Every hose coupling our customers own has a G1/4 male thread. This fitting joins it to the aluminium handle of an air tool.
- Handle: M18 x 1 thread, 11 mm deep from the floor of a recess. The recess is 1.5 mm deep, and its round end, 21.2 mm across, is centred on the thread.
- A 1 mm steel plate with an 18.2 mm hole lies on that floor, and only this fitting holds it down. The plate's nearest air vents begin 11.3 mm from the fitting's axis and must stay open.
- 6.2 bar, with a clear bore of at least 4 mm.
- The user must be able to hold it with a spanner while tightening the coupling.
- Oil, water and grit; dropped and dragged.
- It is set in thread sealant. We need 8,000 a year.

A coupling that is changed often would wear a thread cut in the aluminium, so the port is steel. It is round with two threads, which makes it a bar-turning job in free-cutting 11SMnPb30, blackened against rust.

The G1/4 thread is 12 mm deep and overlaps the outer M18 thread, which keeps the fitting short. At the outer thread's relief the wall is still (16.5 − 13.16) / 2 = 1.7 mm. Behind the port the bore stays 11.8 mm.

A 20 mm collar bears on the plate 0.9 mm all round its hole and stops 1.3 mm short of the nearest vents. The shank is 10 mm long, so it reaches 9 mm into the 11 mm thread and the collar always seats first. The head is a 19 mm hexagon for the spanner, with two shallow nicks round its corners.

The model, in CadQuery:

```python
"""Inlet. z = 0 is the collar's underside, on the plate and 1 mm outside the recess floor; z points out of the handle."""

from math import cos, radians, sin, tan
import cadquery as cq

EDGE = 0.4  # chamfer of turned pieces
INLET_THREAD = 18
INLET_D, INLET_FLATS, INLET_HEAD, NICKS, NICK_DEPTH = 21.8, 19, 7.5, (3.6, 5.5), 0.7
INLET_COLLAR, INLET_COLLAR_L, INLET_NECK, INLET_NECK_L, INLET_SHANK, INLET_RELIEF = 20, 1.2, 18, 1, 10, 2
PORT_D = 13.16
PORT_CORE = 11.8
PORT_L = 12

INLET_NECK_Z = INLET_COLLAR_L + INLET_NECK_L
NICK_FLANK = NICK_DEPTH * tan(radians(30))

# Turned outlines as (diameter, z)
INLET_OUTSIDE = [
    (PORT_CORE, -INLET_SHANK),
    (INLET_THREAD - 2 * 0.7, -INLET_SHANK),
    (INLET_THREAD, -INLET_SHANK + 0.7),
    (INLET_THREAD, -INLET_RELIEF),
    (INLET_THREAD - 1.5, -INLET_RELIEF),
    (INLET_THREAD - 1.5, 0),
    (INLET_COLLAR, 0),
    (INLET_COLLAR, INLET_COLLAR_L),
    (INLET_NECK, INLET_COLLAR_L),
    (INLET_NECK, INLET_NECK_Z),
    (INLET_D - 2 * EDGE, INLET_NECK_Z),
    (INLET_D, INLET_NECK_Z + EDGE),
]
INLET_CROWN = [(INLET_D, INLET_HEAD - 0.9), (INLET_FLATS - 0.4, INLET_HEAD), (PORT_D + 2 * EDGE, INLET_HEAD)]
INLET_PORT = [(PORT_D, INLET_HEAD - EDGE), (PORT_D, INLET_HEAD - PORT_L), (PORT_CORE, INLET_HEAD - PORT_L)]

nicks = [
    corner
    for z in NICKS
    for corner in ((INLET_D, z - NICK_FLANK), (INLET_D - 2 * NICK_DEPTH, z), (INLET_D, z + NICK_FLANK))
]

# Hexagon of the head, with flats across X and corners on Y
hex_radius = INLET_FLATS / 2 / cos(radians(30))
hexagon = [(hex_radius * cos(radians(a)), hex_radius * sin(radians(a))) for a in range(30, 390, 60)]

# Everything outside the hexagon
flats = (
    cq.Workplane("XY", origin=(0, 0, INLET_NECK_Z))
    .circle(INLET_D)
    .polyline(hexagon)
    .close()
    .extrude(INLET_HEAD)
)

inlet = (
    cq.Workplane("XZ")
    .polyline([(d / 2, z) for d, z in [*INLET_OUTSIDE, *nicks, *INLET_CROWN, *INLET_PORT]])
    .close()
    .revolve(360, (0, 0, 0), (0, 1, 0))
    .cut(flats)
)

result = inlet
```
